We need the compound gear that drives a servo's output wheel. It turns freely on a fixed, ground steel pin of 1.0 mm. Datum: its underside, on the pin's axis.

- Driven by: a pinion 6.0 mm away, 9 teeth, module 0.3, 22.5 degrees, shift +0.5, tip radius 1.77, z = -0.4 to 2.43. Ratio 31:9. Its own wheel lies below z = -0.4.
- Drives: an acetal wheel on that same far axis, 23 teeth, module 0.4, 25 degrees, shift -0.25, tip radius 4.87, z = 2.5 to 7.1. Ratio 23:7.
- End stops: a gear's top face at z = -0.07, the case at 7.17.
- Case wall: radius 5.1 up to z = 3.8, and 2.26 above that, round the pinion.
- Load on the driven wheel: 0.055 N m steady, 0.19 N m stalled. Speed about 300 rpm, both ways.

It runs in grease and damp air. Quantity: 200,000 a year.

The hard case is the stall: 0.19 N m / 4.6 mm = 41 N on one of seven small teeth. I estimate 66 MPa at the root, still to be tested. Acetal yields at about 65, so the gear is PA6 with 30% glass, good for about 100 when damp.

Wheel and pinion are moulded in one shot, which needs no joint between them. The wheel has 31 teeth, a 2.2 mm face and a tip radius of 4.79 mm, clear of the wall. It stops 0.3 mm below the driven wheel. The pinion fills the height up to 7.1 mm, so it meets that wheel over its full 4.6 mm face.

Full round roots limit the stress peak. The pinion's root still leaves 0.54 mm round the bore.

The bore is 1.04 mm over the whole length, to hold the gear upright; its core pin is ground. Three gates feed the wheel evenly. Their pips sit in wells 0.3 mm deep, so they can't rub on the gear below.

CAD program (build123d, mm):

```python
"""Third gear."""

import math
from build123d import *

RUN_PLAY = 0.04  # across the bores that set the gears' centres; ground core pins, sized on the first shots, hold these to 0.01
STAGE_3 = (0.3, 9, 31, 22.5, 0.5, 1.77, 4.79)
STAGE_4 = (0.4, 7, 23, 25, 0.25, 1.87, 4.87)
PINION_THINNING, WHEEL_THINNING = 0.04, 0.08  # in modules; together they are the backlash, to which the bearings' play adds
TIP_CLEARANCE = 0.07


def centres(stage):
    return stage[0] * (stage[1] + stage[2]) / 2


THIRD_Z, THIRD_FACE = 18.3, 2.2
OUTPUT_Z, OUTPUT_FACE = 20.8, 4.6
OUTPUT_TOP = OUTPUT_Z + OUTPUT_FACE
LEAD_IN = 0.15
GATE_RING_R, GATES, WELL_D, WELL_DEPTH, PIP_D, PIP_H = 2.6, 3, 1.7, 0.3, 0.6, 0.2
PIN_D = 1.0
UP = (Align.CENTER, Align.CENTER, Align.MIN)
DOWN = (Align.CENTER, Align.CENTER, Align.MAX)


def polar(r, degrees):
    return r * math.cos(math.radians(degrees)), r * math.sin(math.radians(degrees))


def gear_sizes(stage, pinion):
    """Module, teeth, shift and tip radius of a stage's pinion or wheel."""
    module, small, large, _, shift, small_tip, large_tip = stage
    return (module, small, shift, small_tip) if pinion else (module, large, -shift, large_tip)


def gear_outline(stage, pinion):
    """Involute teeth with full round roots; a tooth lies on +x. All counts are odd, so a gap lies on -x, and the train meshes as it stands."""
    module, teeth, shift, tip = gear_sizes(stage, pinion)
    alpha, step = math.radians(stage[3]), 360 / teeth
    base = module * teeth / 2 * math.cos(alpha)
    root = centres(stage) - gear_sizes(stage, not pinion)[3] - TIP_CLEARANCE
    thinning = PINION_THINNING if pinion else WHEEL_THINNING

    def pressure(r):
        return math.acos(min(base / r, 1))

    def half_tooth(r):
        at_pitch = (math.pi / 2 + 2 * shift * math.tan(alpha) - thinning) / teeth
        return math.degrees(at_pitch + math.tan(alpha) - alpha - math.tan(pressure(r)) + pressure(r))

    # The root's arc ends where it is tangent to the flanks
    root_end = root
    for _ in range(8):
        gap = math.radians(step / 2 - half_tooth(root_end))
        root_end = root / math.cos(gap) + root_end * math.tan(gap) * math.tan(math.pi / 4 - (gap + pressure(root_end)) / 2)
    foot = base if root_end < base - 0.01 else root_end
    flank = [(r, half_tooth(r)) for r in (foot + share * (tip - foot) for share in (0, 0.12, 0.35, 0.65, 1))]
    foot_angle = flank[0][1]
    with BuildSketch() as outline:
        with BuildLine():
            for k in range(teeth):
                middle = k * step
                for side in (-1, 1):
                    for arc in (flank[:3], flank[2:]) if pinion else (flank[::2],):
                        ThreePointArc(*[polar(r, middle + side * angle) for r, angle in arc])
                    if root_end < foot:
                        Line(polar(root_end, middle + side * foot_angle), polar(foot, middle + side * foot_angle))
                Line(polar(tip, middle - flank[-1][1]), polar(tip, middle + flank[-1][1]))
                ThreePointArc(polar(root_end, middle + foot_angle), polar(root, middle + step / 2), polar(root_end, middle + step - foot_angle))
        make_face()
    return outline.sketch


def mouth(x, y, z, d, way, size=LEAD_IN):
    """The cone that chamfers a hole of diameter d, which runs from z upward (way 1) or downward (-1)."""
    return Solid.make_cone(d / 2 + size, d / 2 - size / 2, 1.5 * size, Plane((x, y, z), z_dir=(0, 0, way)))


def gate_wells():
    """The wells round a gear's gates, in its underside, less the pips."""
    with BuildPart() as wells:
        with PolarLocations(GATE_RING_R, GATES, start_angle=180):
            Cone(WELL_D / 2, (WELL_D - WELL_DEPTH) / 2, WELL_DEPTH, align=UP)
            with Locations((0, 0, WELL_DEPTH)):
                Cylinder(PIP_D / 2, PIP_H, align=DOWN, mode=Mode.SUBTRACT)
    return wells.part


wheel = gear_outline(STAGE_3, False)
pinion = gear_outline(STAGE_4, True)
face = THIRD_FACE
height = OUTPUT_TOP - THIRD_Z
shaft_d = PIN_D

with BuildPart() as gear:
    extrude(wheel, amount=face, dir=(0, 0, 1))
    extrude(pinion, amount=height, dir=(0, 0, 1))
    Cylinder((shaft_d + RUN_PLAY) / 2, height, align=UP, mode=Mode.SUBTRACT)
    add(mouth(0, 0, 0, shaft_d + RUN_PLAY, 1), mode=Mode.SUBTRACT)
    add(gate_wells(), mode=Mode.SUBTRACT)

result = gear.part
```
